Job: the top section of a sprayer's mast, between a splice and the hinge of a folding boom. Heights are from its lower end, which stands on a 35 square tube.

- Splice: a sleeve, 36 square inside, covers the lowest 65. M6 bolts cross from the right at 17 and 50.
- Hinge: two steel cheeks stand 36.5 apart. M6 bolts cross from the right at 135 and 223, and must pull the section against the left cheek only. The upper bolt's 10 mm spacer also locates the right cheek.
- Spray pipe: a lug on the front face is held by an M6 bolt from the rear at 155.
- The hinge's centre is at 285 and 15 ahead of the centre line. The boom's hub sweeps a radius of 40 round it.

All bolts have 10 mm spacers under their heads. The boom puts up to 40 N m of fore-and-aft bending into the section. Nozzles drip on it all day. 100 a year.

I continue the square tube below: 35 × 35 × 2, sawn to 240. The end is then 45 under the hinge and clears the hub by 5.

It is 304 stainless, passivated and left bare. Drips can't lift a coating, and no paint builds up in the hole that locates the cheek.

Bolting straight across a thin tube would squeeze it. Each bolt therefore has a large hole in the wall where it enters and a 6.6 hole in the far wall. The spacer passes through the first and presses on the inside of the second, so only that wall is clamped. Entry holes are 10.5 at the splice and lug. At the two hinge bolts they are 10.2, a closer fit on the 10 mm spacer that locates the right cheek.

The weakest section is at the lug's bolt, where front and rear walls are pierced: 40 N m over about 1,970 mm³ is 20 MPa.

The part in CadQuery (millimetres):

```python
"""Upper mast. Its z is counted from the floor, with the mast lowered: the section's lower end is at z = 1465."""

import cadquery as cq

RIGHT = "YZ"
BACK = "XZ"
CLEAR = {3: 3.4, 4: 4.5, 5: 5.5, 6: 6.6, 8: 9, 10: 11}  # clearance holes of metric screws
THIN_WALL = 2
MAST = 35
SPLICE_Z = 1465
MAST_TOP = 1705
SLEEVE_BOLTS = (-50, -17, 17, 50)
SPACER_HOLE = 10.5
DOWEL_HOLE = 10.2
CHEEK_BOLT_Z = (1600, 1688)  # far enough apart for their grip on the left cheek to hold the boom as it is raised
LUG_Z = (1120, 1620)


def square_tube(size, wall, length, start=(0, 0, 0)):
    return (
        cq.Workplane("XY", origin=start)
        .box(size, size, length, centered=(True, True, False))
        .edges("|Z")
        .fillet(2 * wall)
        .faces("|Z")
        .shell(-wall)
    )


def spaced_holes(size, heights, side, entry=SPACER_HOLE):
    """The bolt's head bears through a spacer, which enters from this side, on the far wall."""
    points = [(0, z) for z in heights]
    bolts = cq.Workplane(side).pushPoints(points).circle(CLEAR[6] / 2).extrude(size / 2, both=True)
    spacers = (
        cq.Workplane(side)
        .workplane(offset=size / 2 - THIN_WALL)
        .pushPoints(points)
        .circle(entry / 2)
        .extrude(THIN_WALL)
    )
    return bolts.union(spacers)


tube = (
    square_tube(MAST, THIN_WALL, MAST_TOP - SPLICE_Z, (0, 0, SPLICE_Z))
    .cut(spaced_holes(MAST, CHEEK_BOLT_Z, RIGHT, DOWEL_HOLE))  # the upper spacer also dowels the knuckle's right cheek
    .cut(spaced_holes(MAST, [SPLICE_Z + z for z in SLEEVE_BOLTS[2:]], RIGHT))
    .cut(spaced_holes(MAST, LUG_Z[1:], BACK))
)

result = tube
```
